A welding arm stands on this part, which ties it to a concrete floor. The datum is the arm's vertical axis; x runs across, y along.

1. The arm's round foot, 520 mm across, lies on top. Four M16 screws on a 470 mm circle, at 45° to the axes, reach 20 mm into this part.
2. A locating shoe beside the foot is held by two M8 screws at x ±24, y −285, which reach 18 mm in.
3. Four M20 floor anchors stand at x ±247, y ±550.
4. In an emergency the arm tilts its foot with up to 2,500 N m, in any direction.
5. The space marked on the floor is 700 x 1,350 mm.
6. We need 25 a year.

The moment has to spread from a 520 mm foot to anchors that stand 1,100 mm apart lengthwise, so a plain thick plate does the job. It is flame cut from 25 mm mild steel, 620 x 1,200 mm, inside the marked space.

Across the narrow way each foot screw pulls 2,500 / (2 x 0.332) = 3.8 kN, and each anchor 2,500 / (2 x 0.494) = 2.5 kN. Both are small for M16 and M20. Thickness follows from the threads: 20 mm of engagement is 1.25 diameters, and with 25 mm of plate the holes are simply tapped through.

The anchor holes are 24 mm, which gives 4 mm of play for holes drilled in concrete. Seats 50 mm across and 12 deep let the nuts down and leave 13 mm of steel under them. The top edges are chamfered 0.5 mm.

The model, in build123d:

```python
"""Floor plate."""

import math
from collections import namedtuple
from types import SimpleNamespace as Sizes
from build123d import *

Bolts = namedtuple("Bolts", "size points")
PITCH = {3: 0.5, 4: 0.7, 5: 0.8, 6: 1, 8: 1.25, 10: 1.5, 12: 1.75, 16: 2}
TAP_DRILL = {3: 2.5, 4: 3.3, 5: 4.2, 6: 5, 8: 6.8, 10: 8.5, 12: 10.2, 16: 14}
LEAD_IN = 0.5


def ring(size, pcd, count, start=0):
    turns = [math.radians(start + 360 * k / count) for k in range(count)]
    return Bolts(size, tuple((pcd / 2 * math.cos(a), pcd / 2 * math.sin(a)) for a in turns))


def grid(size, xs, ys):
    return Bolts(size, tuple((x, y) for x in xs for y in ys))


FLOOR_PLATE = Sizes(w=620, l=1200, t=25, corner=10, anchors=grid(20, (-247, 247), (-550, 550)), anchor_hole=24, anchor_seat=50, seat_depth=12)
FOOT = Sizes(d=520, bore=400, t=25, bolts=ring(16, 470, 4, 45))
SHOE = Sizes(d=130, at=250, t=12, bolts=grid(8, (-24, 24), (-285,)))
HERE = Location()


def rounds(points, d, start, end, at=HERE, mode=Mode.ADD):
    with Locations(*[at * Pos(x, y, (start + end) / 2) for x, y in points]):
        Cylinder(d / 2, abs(end - start), mode=mode)


def holes(points, d, start, end, at=HERE):
    rounds(points, d, start, end, at, Mode.SUBTRACT)


def tapped(bolts, start, end, at=HERE, blind=True):
    """Threads from start to end; a blind hole is drilled three pitches further."""
    holes(bolts.points, bolts.size, start, end, at)
    if blind:
        holes(bolts.points, TAP_DRILL[bolts.size], end, end + math.copysign(3 * PITCH[bolts.size], end - start), at)


p = FLOOR_PLATE
with BuildPart() as plate:
    with BuildSketch():
        RectangleRounded(p.w, p.l, p.corner)
    extrude(amount=p.t)
    holes(p.anchors.points, p.anchor_hole, 0, p.t)  # M20 floor anchors
    holes(p.anchors.points, p.anchor_seat, p.t, p.t - p.seat_depth)
    chamfer(plate.edges().group_by(Axis.Z)[-1], LEAD_IN)
    tapped(FOOT.bolts, 0, p.t, blind=False)
    tapped(SHOE.bolts, 0, p.t, blind=False)

result = plate.part
```
